- Holds a depth camera behind the front window of an indoor mobile robot.
- Camera: 90 × 25 × 25 mm, 70 g. Its flat back has two M3 threads, 5 mm deep and 45 mm apart, on its centreline. The cable plugs into the back, 37 mm to one side of the middle.
- It hangs from a horizontal steel shelf that has M5 threads 40 mm apart, open from below.
- Position: the camera's back is 19 mm ahead of the M5 holes, and its centreline 11.3 mm below the shelf's underside. The shelf ends 10 mm behind the camera's back.
- Load: the camera's weight and the shaking of hard floors.
- 300 a year.

A 70 g camera needs position more than strength. One angle bent from 2.28 mm 5052 aluminium gives two faces at right angles, and this alloy bends without cracking at an inside radius of one thickness.

The upright leg is 24 mm and carries the camera by two 3.4 mm holes. The level leg is 32 mm and lies under the shelf, with two 5.5 mm holes. Both rows stand clear of the bend, so the screw heads sit flat.

The bracket is 59 mm wide, which leaves 5.3 mm of sheet beyond each camera hole. Its edge is then 7.5 mm short of the cable's centre, so the plug passes beside it and the sheet needs no cut-out.

An M3 × 6 screw reaches 3.7 mm into the camera and cannot bottom in its 5 mm thread. The piece is tumbled and left bare.

CAD program (FreeCAD, mm):

```python
"""Camera bracket, drawn upside down: it hangs from the shelf by its face at z = 0.

The camera's back lies on the face at y = 0, and the robot's front is toward -y.
"""

import math

import FreeCAD as App
import Part
from FreeCAD import Vector

BRACKET_T = 2.28
WALL_T = 3.04
SEAT_T = 6.35
CLEAR = {3: 3.4, 4: 4.5, 5: 5.5, 6: 6.6, 8: 9}
SIDES = (1, -1)


def both(*points):
    """Each point on the left and on the right."""
    return [(side * x, y) for x, y in points for side in (SIDES if x else (1,))]


def grid(dx, dy, x=0, y=0):
    """The corners of a dx by dy pattern about (x, y)."""
    return [(x + i * dx / 2, y + j * dy / 2) for i in (SIDES if dx else (0,)) for j in (SIDES if dy else (0,))]


CAMERA_Z = 117
SEAT_Z = 125
SEAT_TOP = SEAT_Z + SEAT_T
SHELF_Z = SEAT_TOP - WALL_T
CAMERA_BACK = -365
CAMERA_HOLE_PITCH = 45
CAMERA_SCREWS = both((20, -346))
CAMERA_BRACKET_LINE = [(0, 24), (0, 0), (32, 0)]


def shifted(at, points):
    return [(at[0] + x, at[1] + y) for x, y in points]


def rounded(points, radii):
    """The edges of an open line through the points, with a radius at each corner."""
    edges = []
    start = points[0]
    for a, p, b, r in zip(points, points[1:], points[2:], radii):
        u = (a - p).normalize()
        v = (b - p).normalize()
        half = u.getAngle(v) / 2
        first = p + u * (r / math.tan(half))
        last = p + v * (r / math.tan(half))
        middle = p + (u + v).normalize() * (r / math.sin(half) - r)
        edges += [Part.LineSegment(start, first).toShape(), Part.Arc(first, middle, last).toShape()]
        start = last
    edges.append(Part.LineSegment(start, points[-1]).toShape())
    return edges


def bent_section(line, t):
    """The section of a sheet that is bent along a line, with an inside radius of one thickness."""
    points = [Vector(0, y, z) for y, z in line]
    ways = [(b - a).normalize() for a, b in zip(points, points[1:])]
    lefts = [Vector(0, -w.z, w.y) for w in ways]
    far = [p + (a + b) * (t / (1 + a.dot(b))) for p, a, b in zip(points, [lefts[0], *lefts], [*lefts, lefts[-1]])]
    radii = [2 * t if a.cross(b).x > 0 else t for a, b in zip(ways, ways[1:])]
    far_radii = [3 * t - r for r in radii]
    edges = rounded(points, radii)
    edges.append(Part.LineSegment(points[-1], far[-1]).toShape())
    edges += rounded(far[::-1], far_radii[::-1])
    edges.append(Part.LineSegment(far[0], points[0]).toShape())
    return Part.Face(Part.Wire(edges))


half_width = CAMERA_HOLE_PITCH / 2 + 7
section = bent_section(CAMERA_BRACKET_LINE, BRACKET_T)
bracket = section.translated(Vector(-half_width, 0, 0)).extrude(Vector(2 * half_width, 0, 0))

holes = [
    Part.makeCylinder(CLEAR[5] / 2, BRACKET_T + 2, Vector(x, y, -1))
    for x, y in shifted((0, -CAMERA_BACK), CAMERA_SCREWS)
]
holes += [
    Part.makeCylinder(CLEAR[3] / 2, BRACKET_T + 2, Vector(x, -1, z), Vector(0, 1, 0))
    for x, z in grid(CAMERA_HOLE_PITCH, 0, y=SHELF_Z - CAMERA_Z)
]

result = bracket.cut(holes)
Part.show(result)
```
